Front cover of the wiring duct on a switchgear cell: it swings up 85 degrees and must stay there. People see and handle it daily.

x is from the centreline, y forward from the frame's front, z from the floor, all with the cover shut.

- Hinges at x ±350: pins at y 15, z 2,069. Their frame leaves are 80 long; the cover's leaves take M5 at 20 and 40 below the pin.
- Two stays: feet on M5 at x ±476, z 1,895 and 1,913. They hold 4.7 N·m at 65 degrees, where the margin is least.
- Tray lip: front at y 0, z 1,860 to 1,886. The cover stops on it.
- Quarter-turn lock: barrel 22 across, 20 over its flats; the cam reaches 45 down and grips 26 behind the cover's face. Its knob stands out 23.
- Earth: a bonding lead from the frame, with a ring lug M6, goes on a weld stud inside the cover at x 200 (to the right, seen from the front), z 2,008. The stud's collar is 14 across.

Nothing may pass y 60 or z 2,080. Cells stand at 1,000 pitch, each with its own cover. Unheated room, 600 a year.

Weight matters most, since the stays must hold it and a hand must lift it. A pan of 1.5 mm DC01, 212 x 994 mm, comes to 3.0 kg. Its centre lies about 0.1 m from the pins, so it turns with 3.0 x 9.81 x 0.1 = 2.9 N·m, and about 3.4 with lock and stays, against 4.7.

It is lasered, folded and powder coated. Studs are clinched into the bare sheet first, so the coat covers their heads; eight 5 mm holes take them. The M6 earth stud needs no hole: it is welded to the inner face before coating, and its collar is kept bare for the lug. Zinc-plated leaves bolted onto the coat, and loose pins, are no sure earth, so the cover must not go into service without its lead.

Flanges on all four edges stiffen the pan. Three are 19 mm deep. The lower one is 24 and alone meets the tray's lip, with the outer face at y 24. Notches 84 mm long in the upper flange clear the hinge leaves as the cover swings.

The lock hole, 22.5 mm with four flats, keeps the barrel from turning. It sits at z 1,919, where the cam laps the lip by 12 mm. The length leaves 6 mm to the next cover.

The model, in build123d:

```python
"""Flap: x runs down from its upper edge (z 2,078 in the cell), y to the left from the centreline, seen from the front, and z inward from the outer face."""

from itertools import pairwise
from build123d import *

WIDTH, HEIGHT, FRAME_H = 1000, 2080, 1860
T = 2
PAN_T = 1.5
BEND_R = 2
M5_STUD = 5
SIDES = (-1, 1)
UP = (0, 0, 1)
REVEAL = 24
TRAY_LIP = 26
PIN_IN = 9
LEAF_L = 80
FORK_STUDS = (20, 40)
PAN_D = 19
FLAP_L = WIDTH - 6  # leaves a gap to the next cell's flap
FLAP_W = 212
FLAP_HINGES = (-350, 350)
LOCK_D = 22
LOCK_FLATS = 20
CAM_L = 45
CAM_LAP = 12
FLAP_LOCK_X = HEIGHT - T - FRAME_H - TRAY_LIP - CAM_L + CAM_LAP
BRACKET_HOLE_X = 14
BRACKET_PITCH = 18
STAY_X = 490
STAY_REACH = 174
FLAP_STUDS = [(PIN_IN + x, y) for y in FLAP_HINGES for x in FORK_STUDS]
STAY_STUDS = [(STAY_REACH + k * BRACKET_PITCH / 2, s * (STAY_X - BRACKET_HOLE_X)) for s in SIDES for k in SIDES]


class Folded(BaseSketchObject):
    """Section of a folded sheet, t thick with inside radius r: the metal lies left of the path."""

    def __init__(self, *path, t=T, r=BEND_R):
        near = [Vector(p) for p in path]
        lefts = [Vector(UP).cross(b - a).normalized() for a, b in pairwise(near)]
        turns = list(zip(lefts[:1] + lefts, lefts + lefts[-1:]))
        far = [p + (a + b) * t / (1 + a.dot(b)) for p, (a, b) in zip(near, turns)]
        radii = [r + t if a.cross(b).Z > 0 else r for a, b in turns[1:-1]]
        face = Face(Wire.make_polygon(near + far[::-1]))
        for corner, radius in zip(near[1:-1] + far[1:-1], radii + [2 * r + t - other for other in radii]):
            face = face.fillet_2d(radius, [face.vertices().sort_by_distance(corner)[0]])
        super().__init__(face)


def facing(axis, points):
    return [Plane(p, z_dir=axis).location for p in points]


def holes(d, axis, points):
    """Round holes through the one wall that each point lies on."""
    with Locations(*facing(axis, points)):
        Cylinder(d / 2, 4 * T, mode=Mode.SUBTRACT)


def block(xs, ys, zs, mode=Mode.ADD):
    with Locations((min(xs), min(ys), min(zs))):
        Box(*[abs(b - a) for a, b in (xs, ys, zs)], align=Align.MIN, mode=mode)


def notch(xs, ys, zs):
    block(xs, ys, zs, Mode.SUBTRACT)


def pan(width, length, near, far, t):
    """A sheet from x = 0 to width with four flanges toward +z and relieved corners."""
    relief, gap, end = BEND_R + t + 1, t + 0.3, length / 2
    with BuildPart() as folded:
        with BuildSketch(Plane.XZ):
            Folded((0, near), (0, 0), (width, 0), (width, far), t=t)
        extrude(amount=end - relief, both=True)
        with BuildSketch(Plane.YZ.offset(relief)):
            Folded((-end, near), (-end, 0), (end, 0), (end, near), t=t)
        extrude(amount=width - 2 * relief)
        for x, y, high in ((0, -end, near), (width - t, end - t, far)):  # above the reliefs the flanges close the corners
            block((x, x + t), (gap - end, end - gap), (relief, high))
            block((gap, width - gap), (y, y + t), (relief, near))
    return folded.part


width = FLAP_W
length = FLAP_L
hinges = FLAP_HINGES
locks = [(FLAP_LOCK_X, 0)]
studs = FLAP_STUDS + STAY_STUDS

with BuildSketch() as cut_out:  # for a quarter-turn lock, 22.5 with four flats 20.2
    Circle(LOCK_D / 2 + 0.25)
    Rectangle(LOCK_FLATS + 0.2, LOCK_FLATS + 0.2, mode=Mode.INTERSECT)
with BuildPart() as leaf:
    add(pan(width, length, PAN_D, REVEAL, PAN_T))
    for y in hinges:
        notch((0, PAN_T), (y - LEAF_L / 2 - 2, y + LEAF_L / 2 + 2), (PIN_IN - 2, PAN_D))
    with BuildSketch(), Locations(*locks):
        add(cut_out.sketch)
    extrude(amount=PAN_T, mode=Mode.SUBTRACT)
    holes(M5_STUD, UP, studs)

result = leaf.part
```
